The spindle carries a nail drill's spring-closed collet at 30,000 rpm and 0.02 N m. Datum: the rear face of the front bearing.

Ahead:
- Bearing, 6 mm bore, 5 mm wide, inner ring 8.2 mm outside; then a pressed dust ring to 9.5 mm.
- The collet's 6° cone (per side) needs a seat 5.2 mm across at its mouth, 19.5 mm ahead. Its 3.97 mm guide runs from 4 mm ahead to 3 mm behind.

Behind:
- Drawbar, 3.7 mm, to 25.2 mm at most.
- Clamp spring, 9 mm outside, 6.2 mm bore, from 1.5 to 19.5 mm, up to 94 N.
- Stopper, 6 mm bore, sliding behind the spring.
- A 1.5 mm cross pin joins stopper and drawbar at 22.0 mm. It moves 0.9 mm forward to open and must stop 0.7 mm back when no bit is in.
- Rear bearing, 5 × 4 mm, from 37.7 mm. A wave washer behind it pushes it forward with 15 N.
- Coupling: cross socket with arms 5.0 × 2.5 mm at the mouth and 0.1 mm less at the floor, 46.0 to 51.5 mm.

20,000 a year; dusty, wiped with alcohol.

The cone and journals must stay true and resist wear and alcohol, so the spindle is stainless 420, hardened to 52 HRC and ground there.

A 9 mm flange takes the spring. A 7.6 mm step, 0.5 mm long, holds it off the bearing, so only the inner ring is touched. A short 6.2 mm pilot centres the spring's end. Behind it the stem drops to 5.95 mm, which frees the coils and lets the stopper slide.

The bore is 4.0 mm round the collet's guide, then 3.9 mm to a depth of 45 mm. That is under 12 diameters, which a drill still manages.

Two opposite slots, 1.7 × 3.6 mm, let the pin move 1.4 mm forward and stop it 0.7 mm back. The rear end is a blade, 2 mm thick and 4.5 mm wide, with about 0.2 mm of play a side in the coupling.

The rear bearing's shoulder is only 0.48 mm high, the price of a 5.95 mm stem over a 5 mm journal.

The model, in FreeCAD:

```python
"""Spindle.

The origin is on the axis at the front face, 19.5 mm ahead of the datum, and the spindle runs back along -z.
An _AT is a depth behind the handpiece's tip, which is 21 mm ahead of the datum.
"""

import FreeCAD as App
import Part
from FreeCAD import Vector
from math import radians, tan

EDGE = 0.2
FRONT_BEARING, FRONT_BEARING_AT = (6, 13, 5), 16  # 686ZZ: it takes the 109 N that open the chuck, a quarter of its static rating
REAR_BEARING, REAR_BEARING_AT = (5, 13, 4), 58.7  # 695ZZ
LOCK_AT = FRONT_BEARING_AT + FRONT_BEARING[2]
CONE_D, CONE_ANGLE = 5.2, 6
SPINDLE_AT, SPINDLE_L, SPINDLE_D = 1.5, 70.5, FRONT_BEARING[0]
SPINDLE_STEM, SPINDLE_LEAD, SPRING_PILOT = 5.95, 9, 1.5  # the pilot centres the chuck spring's end, and its working coils clear the stem
JOURNAL_D = REAR_BEARING[0] - 0.01  # slides into the rear bearing, which the wave washer keeps on its shoulder
ABUTMENT_D, ABUTMENT_L, SEAT_D, SEAT_L = 7.6, 0.5, 9, 1
SPINDLE_SHOULDER, SPINDLE_STEP = LOCK_AT - SPINDLE_AT, REAR_BEARING_AT - SPINDLE_AT
SPINDLE_SEAT = SPINDLE_SHOULDER + ABUTMENT_L + SEAT_L
GUIDE_D, GUIDE_DEEP, SPINDLE_HOLE, SPINDLE_DEEP = 4, 23.5, 3.9, 45
BLADE_D, BLADE_T, BLADE_L = 4.5, 2, 5.5  # with the nose unscrewed, a spanner holds it against the collet key
CHUCK_SPRING = dict(wire=1.4, outer=9, active_coils=8, free_length=25.6, fitted_length=18)
SPRING_PILOT_D = CHUCK_SPRING["outer"] - 2 * CHUCK_SPRING["wire"]
STOPPER_AT = SPINDLE_AT + SPINDLE_SEAT + CHUCK_SPRING["fitted_length"]
STOPPER_L = 5
PIN_AT = STOPPER_AT + STOPPER_L / 2
PIN_SLOT_W, PIN_SLOT_L, PIN_SLOT_AHEAD = 1.7, 3.6, 0.35  # with a bit in, the cone takes the spring's pull; without, the slot's end does
SPINDLE_OUTLINE = [(SPINDLE_D - EDGE, 0), (SPINDLE_D, EDGE), (SPINDLE_D, SPINDLE_SHOULDER), (ABUTMENT_D, SPINDLE_SHOULDER),
                   (ABUTMENT_D, SPINDLE_SEAT - SEAT_L), (SEAT_D, SPINDLE_SEAT - SEAT_L), (SEAT_D, SPINDLE_SEAT), (SPRING_PILOT_D, SPINDLE_SEAT),
                   (SPRING_PILOT_D, SPINDLE_STEP), (JOURNAL_D, SPINDLE_STEP),
                   (JOURNAL_D, SPINDLE_L - BLADE_L - 1), (BLADE_D, SPINDLE_L - BLADE_L - 0.5), (BLADE_D, SPINDLE_L)]
SPINDLE_RELIEFS = [(0, SPINDLE_LEAD), (SPINDLE_SEAT + SPRING_PILOT, SPINDLE_STEP)]
SPINDLE_MOUTH = [(CONE_D, 0), (GUIDE_D, (CONE_D - GUIDE_D) / 2 / tan(radians(CONE_ANGLE))), (GUIDE_D, GUIDE_DEEP)]


def turned(outline):
    """The solid between an outline and the axis."""
    points = [Vector(d / 2, 0, -depth) for d, depth in outline]
    points += [Vector(0, 0, points[-1].z), Vector(0, 0, points[0].z), points[0]]
    return Part.Face(Part.makePolygon(points)).revolve(Vector(0, 0, 0), Vector(0, 0, 1), 360)


def drill(d, depth):
    """A blind hole with the drill's point."""
    return turned([(d, 0), (d, depth), (0.01, depth + 0.3 * d)])


def groove(d, start, width):
    base = Vector(0, 0, -start - width)
    return Part.makeCylinder(SPINDLE_D, width, base).cut(Part.makeCylinder(d / 2, width, base))


spindle = turned(SPINDLE_OUTLINE)
for start, end in SPINDLE_RELIEFS:
    spindle = spindle.cut(groove(SPINDLE_STEM, start, end - start))
spindle = spindle.cut(drill(SPINDLE_HOLE, SPINDLE_DEEP)).cut(turned(SPINDLE_MOUTH))

slot_z = SPINDLE_AT - PIN_AT + PIN_SLOT_AHEAD
r = PIN_SLOT_W / 2
top, bottom = slot_z + PIN_SLOT_L / 2, slot_z - PIN_SLOT_L / 2
a = Vector(-SPINDLE_D, r, bottom + r)
b = Vector(-SPINDLE_D, r, top - r)
c = Vector(-SPINDLE_D, -r, top - r)
d = Vector(-SPINDLE_D, -r, bottom + r)
slot_outline = Part.Wire([
    Part.LineSegment(a, b).toShape(),
    Part.Arc(b, Vector(-SPINDLE_D, 0, top), c).toShape(),
    Part.LineSegment(c, d).toShape(),
    Part.Arc(d, Vector(-SPINDLE_D, 0, bottom), a).toShape(),
])
pin_slot = Part.Face(slot_outline).extrude(Vector(2 * SPINDLE_D, 0, 0))

spindle = spindle.cut(pin_slot)
for x in (-BLADE_T / 2 - BLADE_D, BLADE_T / 2):
    flat = Part.makeBox(BLADE_D, BLADE_D + 1, BLADE_L, Vector(x, -(BLADE_D + 1) / 2, -SPINDLE_L))
    spindle = spindle.cut(flat)

result = spindle.removeSplitter()
Part.show(result)
```
